We read a measuring shaft's angle with a magnetic sensor on a board beyond its end, and count its turns with a Hall switch at the side. Your hub joins both magnets to the shaft.

Datum: the hub's end toward the board, where the chip's face is 1.15 mm away. There the hub holds a 6 × 2.5 mm magnet on the axis. It also carries a bearing, 8 × 12 × 3.5 mm, flush with that end, whose outer ring sits in a 16 mm cup and centres the board. The Hall switch's face is 9.5 mm from the axis, 8 mm from the datum, and sees a 3 × 2 mm magnet.

The shaft is 4 mm thick and ends 13 mm from the datum. Its last 9 mm have a flat, 1.6 mm from the axis. A roller housing begins at 32 mm, and a nut under its ear at 23.5 mm, 4.9 mm from the axis. Only friction loads the hub. 60 a year.

Aluminium 6061 does not disturb the magnets' fields, and a lathe gives the concentricity that the angle reading needs.

The sensor end is a 7.98 mm spigot for the bearing, with a 6.1 mm pocket in it that holds the magnet flush. Behind the bearing a 9 mm shoulder, 0.5 mm long, touches only the inner ring and keeps the hub's body off the cup.

The body is 13.5 mm across. That brings its surface to 2.75 mm from the Hall switch, and gives depth for the side magnet, which is glued in 0.5 mm below the surface. Toward the shaft the hub narrows to 10.5 mm.

The bore is reamed to 4 mm, 10 mm deep from the far end, and takes 9 mm of shaft. An M3 set screw 17.8 mm from the datum lands near the middle of the flat and sinks fully into the neck. At 22 mm overall, the hub ends 1.5 mm short of the housing's nut.

The part in CadQuery (millimetres):

```python
"""Magnet hub."""

import cadquery as cq

LEAD, BREAK = 0.5, 0.3  # lead-in of pockets and bores; broken edge
REAM_STOCK = 0.2
DRILL_POINT = 0.3
B604_BORE = 4
SLIP = 0.02  # shafts and spigots are so much under their bearings' bores
HUB_L = 22
HUB_D = 13.5
HUB_NECK_D = 10.5
HUB_STEP_D = 11.5
HUB_STEPS, HUB_SCREW, HUB_INDEX, HUB_BORE_L = (11, 12.8, 14), 17.8, 8, 10
MR128_BORE = 8
MR128_W = 3.5
MR128_RING = 9
MAGNET_D, MAGNET_T, INDEX_D, INDEX_T, GLUE = 6, 2.5, 3, 2, 0.1


def spin(profile):
    """Revolves (radius, z) points about z."""
    return cq.Workplane("XZ").polyline(profile).close().revolve(360, (0, 0, 0), (0, 1, 0))


def drilled(d, depth):
    """A blind hole along z that ends in the drill's point."""
    return spin([(0, 0), (d / 2, 0), (d / 2, depth), (0, depth + DRILL_POINT * d)])


hole, seat, neck = B604_BORE / 2, (MAGNET_D + GLUE) / 2, HUB_NECK_D / 2
spigot, shoulder, body = (MR128_BORE - SLIP) / 2, MR128_RING / 2, MR128_W + LEAD

hub = spin([(0, MAGNET_T), (seat, MAGNET_T), (seat, BREAK), (seat + BREAK, 0), (spigot - BREAK, 0), (spigot, BREAK), (spigot, MR128_W), (shoulder, MR128_W), (shoulder, body),
            (HUB_D / 2 - BREAK, body), (HUB_D / 2, body + BREAK), (HUB_D / 2, HUB_STEPS[0]), (HUB_STEP_D / 2, HUB_STEPS[1]), (neck, HUB_STEPS[2]), (neck, HUB_L - BREAK),
            (neck - BREAK, HUB_L), (hole + BREAK, HUB_L), (hole, HUB_L - BREAK), (hole, HUB_L - HUB_BORE_L), (0, HUB_L - HUB_BORE_L)])
pilot = drilled(B604_BORE - REAM_STOCK, HUB_BORE_L + 1).rotate((0, 0, 0), (1, 0, 0), 180).translate((0, 0, HUB_L))
screw = cq.Workplane("YZ", origin=(0, 0, HUB_SCREW)).circle(3 / 2).extrude(HUB_D)  # tapped M3
index = drilled(INDEX_D + GLUE, INDEX_T + LEAD).rotate((0, 0, 0), (1, 0, 0), -90).translate((0, -HUB_D / 2, HUB_INDEX))

result = hub.cut(pilot).cut(screw).cut(index)
```
